- Job: carries a 27 kg robot arm on a slotted workbench.
- Datum: centre of the top face, x and y along the bench's slots.
- Bench: M8 slot nuts at x = ±80, y = ±80 mm.
- Arm's foot: round, 188 mm across. Four M8 x 20 screws on a 164 mm circle at 45° to the axes; they pass through 9 mm of foot. Two 5 mm locating pins on the same circle, at 90° and 270°, must stand 5 mm up into the foot.
- Load: 210 N m of tilt in any direction, 210 N m about the vertical, 350 N of weight.
- The bench leaves 220 x 220 mm.
- Students wipe it down, so no screw head may stand above the top beside the foot. Indoors, splashes.
- 500 a year.

The bench screws sit outside the foot and the foot's screws inside them, so one flat plate can take both. I mill it from 6061 plate, 190 mm square, and anodise it against splashes. That leaves 15 mm from each bench screw to the edge.

Thickness comes from the threads and the sunk heads. The foot's M8 screws reach 11 mm in, so 14 mm gives them full thread in through holes. Tilt pulls the worst one with about 2 × 210 / (4 × 0.082) = 1.3 kN, which is little for an M8. The bench screws have wells 15 mm wide and 8.5 deep. Their 8 mm heads lie 0.5 under the surface, on 5.5 mm of metal.

The two pin holes are 0.02 under 5 mm, so the pins press in and stay when the arm is lifted off. They go right through, so a pin can be driven out from below. The corners are rounded to 6 mm for hands and cloths.

The part in build123d (millimetres):

```python
"""Adapter plate."""

import math
from functools import cache
from build123d import *

CLEAR = {2.5: 2.9, 3: 3.4, 4: 4.5, 5: 5.5, 6: 6.6, 8: 9}
TIGHT = 0.02
PLATE, PLATE_T, PLATE_CORNER, PLATE_HOLES, PLATE_WELL = 190, 14, 6, 160, (15, 8.5)
FOOT_CIRCLE = 164
FOOT_SEAT = 9
FOOT_PIN = 5
DOWN = (Align.CENTER, Align.CENTER, Align.MAX)
CUT = Mode.SUBTRACT


def polar(r, angle, z=0):
    return (r * math.cos(math.radians(angle)), r * math.sin(math.radians(angle)), z)


def bolt_circle(d, n, z, start=0):
    return [polar(d / 2, start + 360 * k / n, z) for k in range(n)]


def facing_up(points):
    return [Pos(*p) for p in points]


def corners(x, y, z=0):
    return [(i * x / 2, j * y / 2, z) for i, j in ((1, 1), (-1, 1), (-1, -1), (1, -1))]


def drill(places, d, depth):
    with Locations(*places):
        Cylinder(d / 2, depth, align=DOWN, mode=CUT)


FOOT_HOLES = bolt_circle(FOOT_CIRCLE, 4, FOOT_SEAT, 45)
FOOT_PINS = bolt_circle(FOOT_CIRCLE, 2, 0, 90)


@cache
def make_plate():
    with BuildPart() as plate:
        with BuildSketch():
            RectangleRounded(PLATE, PLATE, PLATE_CORNER)
        extrude(amount=-PLATE_T)
        drill(facing_up((x, y, 0) for x, y, _ in FOOT_HOLES), 8, PLATE_T)
        drill(facing_up(FOOT_PINS), FOOT_PIN - TIGHT, PLATE_T)
        drill(facing_up(corners(PLATE_HOLES, PLATE_HOLES)), CLEAR[8], PLATE_T)  # for the table's M8 slot nuts
        drill(facing_up(corners(PLATE_HOLES, PLATE_HOLES)), *PLATE_WELL)
    return plate.part


result = make_plate()
```
